This is the middle support of a catching net behind a table tennis robot. It stands against the rear wall of a plastic hopper and holds up the net's roof.

Datum: the M5 bolt through the lower of two saddles, z up. The saddles are grooves for a round bar of 13 mm, at z = 0 and z = 63. At the upper one a bought-out or pressed clamp can go round the bar. The roof begins at z = 528 and rises toward the player, 51 degrees from the vertical. Along this slope a cloth pocket takes a 13 mm bar, from 25 to 180 mm beyond the point where the slope begins.

A hard return, 2.7 g at 20 m/s stopped by the net over 100 mm, pulls with about 5.4 N near the top. Indoors, handled often when the net is folded. 6,000 a year.

Saddles and pocket both want a 13 mm round, so the pole is one steel tube with a single bend. The wall is 1.2 mm. The pull of 5.4 N acts at most 578 mm above the upper saddle and makes 3.1 N m there; with a section modulus of 120 mm³ that is 26 MPa, far below the yield of S235.

The moment is greatest at the upper saddle, so the tube has no hole there and is left to the clamp. The only hole, 5.3 mm for the M5 bolt, is near the foot, where there is almost no moment. The tube runs 10 mm below it.

The bend has a radius of 39 mm, three times the diameter, which a thin wall takes without flattening much. It ends 18.6 mm past the corner, before the pocket begins at 25 mm. The sloping arm is 180 mm long, to the pocket's end. Powder coating protects it.

The model, in build123d:

```python
"""Centre pole, drawn from its foot at z = 0: the M5 bolt, the brief's datum, is at z = 10 here. The arm leans toward -y, to the player.

CENTRE_KNEE, CENTRE_FOOT and POLE_BOLT_Z are heights in the whole robot; only their differences count here.
"""

from math import cos, radians, sin
from build123d import *

M5_CLOSE = 5.3
TUBE_D = 13
TUBE_WALL = 1.2
CENTRE_KNEE = 671
CENTRE_FOOT = 133
POLE_BOLT_Z = 143
ARM_ANGLE = 51
ARM_L = 180
POLE_BEND_R = 39
Y = Vector(0, 1, 0)
Z = Vector(0, 0, 1)
ON_BASE = Align.CENTER, Align.CENTER, Align.MIN


def facing(point, way, across=None):
    """A place at the point with its z along way."""
    return Plane(Vector(point), x_dir=across, z_dir=way).location


def bore(points, way, d, depth):
    with Locations(*[facing(p, way) for p in points]):
        Cylinder(d / 2, depth, align=ON_BASE, mode=Mode.SUBTRACT)


def bent_tube(corners, radius, wall=TUBE_WALL):
    with BuildPart() as tube:
        with BuildLine() as path:
            FilletPolyline(*corners, radius=radius)
        with BuildSketch(Plane(Vector(corners[0]), z_dir=Vector(corners[1]) - Vector(corners[0]))):
            Circle(TUBE_D / 2)
            Circle(TUBE_D / 2 - wall, mode=Mode.SUBTRACT)
        sweep(path=path.wire())
    return tube.part


ARM = Vector(0, -sin(radians(ARM_ANGLE)), cos(radians(ARM_ANGLE)))


def pole_path(foot, knee):
    return [Z * foot, Z * knee, Z * knee + ARM * ARM_L]


CENTRE_POLE_HOLES = [(POLE_BOLT_Z - CENTRE_FOOT, M5_CLOSE)]
foot = 0
knee = CENTRE_KNEE - CENTRE_FOOT
holes = CENTRE_POLE_HOLES

with BuildPart() as tube:
    add(bent_tube(pole_path(foot, knee), POLE_BEND_R))
    for z, d in holes:
        bore([(0, -TUBE_D, z)], Y, d, 2 * TUBE_D)

result = tube.part
```
